- Needed: 50,000 a year, one for each battery bay of a floor robot.
- Job: stop the battery pack from rattling between the bay's roof and its removable cover.
- Pack: 70 × 40 × 38 mm, 195 g, in a smooth sleeve. Its long edges are rounded to 9 mm, so its underside is flat over a width of 22 mm.
- Cover: its inner face is flat over the whole pack and parallel to it.
- With the pack against the roof, 1.5 mm remains between pack and cover, give or take 0.2 mm.
- The pad must stay with the cover when the pack is changed.
- The cover is closed by hand, so the pad may push back with 25 N at most.
- Jolts of 3 g from sills and bumps; 5 to 45 °C.

The gap varies by 0.4 mm in all, so the filler has to be soft. I take adhesive sponge 2 mm thick, of about 10 kPa at 30 % squeeze. In the nominal 1.5 mm it is squeezed by a quarter, and in the widest gap of 1.7 mm it still presses.

The pad is 60 × 30 mm with 3 mm corners, 5 mm inside the pack's outline all round, so it needs no careful placing. The pack's flat underside covers 60 × 22 = 1,320 mm² of it. At about 8 kPa that gives 11 N. The pack weighs 1.9 N and pulls with 5.7 N at 3 g, so it stays against the roof, and the cover still closes by hand.

It is a plain outline in sheet stock, so a steel-rule die cuts it. The adhesive face goes on the cover.

The part in FreeCAD (millimetres):

```python
"""Battery pad."""

import FreeCAD as App
import Part
from FreeCAD import Vector

FOAM_T = 2
PACK = (70, 40, 38)

w, l = PACK[0] - 10, PACK[1] - 10
foam = Part.makeBox(w, l, FOAM_T, Vector(-w / 2, -l / 2, 0))
corners = [
    e for e in foam.Edges
    if e.BoundBox.ZLength > FOAM_T / 2
]
foam = foam.makeFillet(3, corners)

result = foam
Part.show(result)
```
